Gripper air and signals leave a robot arm through an opening in its aluminium elbow casting. Design the plate that closes the opening and carries the two connectors. 200 a year.

From the opening's centre: the window is 44 x 60 with R10 corners, in a flat machined pad of 100 x 100. M5 threads lie at ±33 across and ±37 along. A nitrile gasket, 1 mm thick and squeezed to 0.8, goes between.

Both connectors have an M12 x 1 thread, 14 mm long behind their flange, with a hexagon 17 across flats outside and a 4 mm nut of the same size inside. The nuts must pass through the window with the plate, and a spanner must get round each hexagon. Plugs and hoses are pushed in by hand. Coolant splashes the outside.

This is a flat sheet part: S235, 2.66 mm thick, laser-cut with all its holes, tumbled and painted.

At 84 x 92 mm with R5 corners it covers the gasket and screws and stays inside the pad. Four 5.5 mm holes match the M5 threads.

The connectors sit in 12.2 mm holes on the long centreline, 18 mm either side of the middle. Their hexagons are 19.6 across corners, so 16 mm remain between them for a spanner. The outer corner of each nut lies 27.8 mm from the centre, inside the window's 30. Plate and nut use 6.7 of the 14 mm of thread.

The gasket seals only the plate's rim. Each connector hole leaves 0.1 mm all round the thread, through which coolant would creep into the casting. So each connector goes in with oil-resistant silicone sealant under its hexagon, which covers 2.4 mm of plate round the hole. Silicone also cures on paint, where anaerobic sealant may not. The hexagon is held still while the nut is tightened, so that the film stays whole, and the sealant cures before coolant reaches it.

Connectors are fitted on the bench, and the plate then goes on as one unit, so nobody has to reach a nut inside the casting.

CAD program (FreeCAD, mm):

```python
"""Outlet plate."""

import FreeCAD as App
import Part
from FreeCAD import Vector


def grid(us, vs):
    return [(u, v) for u in us for v in vs]


CLEARANCE = {3: 3.4, 4: 4.5, 5: 5.5, 6: 6.6, 8: 9, 10: 11, 12: 13.5, 16: 17.5, 20: 22}
THIN = 2.66
AIR_THREAD = 12  # of both connectors, which are fitted with silicone sealant under their hexagons
OUTLET_PLATE, OUTLET_AT = (84, 92), ((0, 18), (0, -18))
OUTLET_SCREWS = grid((-33, 33), (-37, 37))


def holes(spots, d):
    """Drills through the plate."""
    return [Part.makeCylinder(d / 2, THIN + 2, Vector(x, y, -1)) for x, y in spots]


width, height = OUTLET_PLATE
plate = Part.makeBox(width, height, THIN, Vector(-width / 2, -height / 2, 0))
plate = plate.makeFillet(5, [e for e in plate.Edges if e.BoundBox.ZLength > THIN / 2])
plate = plate.cut(holes(OUTLET_SCREWS, CLEARANCE[5]) + holes(OUTLET_AT, AIR_THREAD + 0.2))

result = plate
Part.show(result)
```
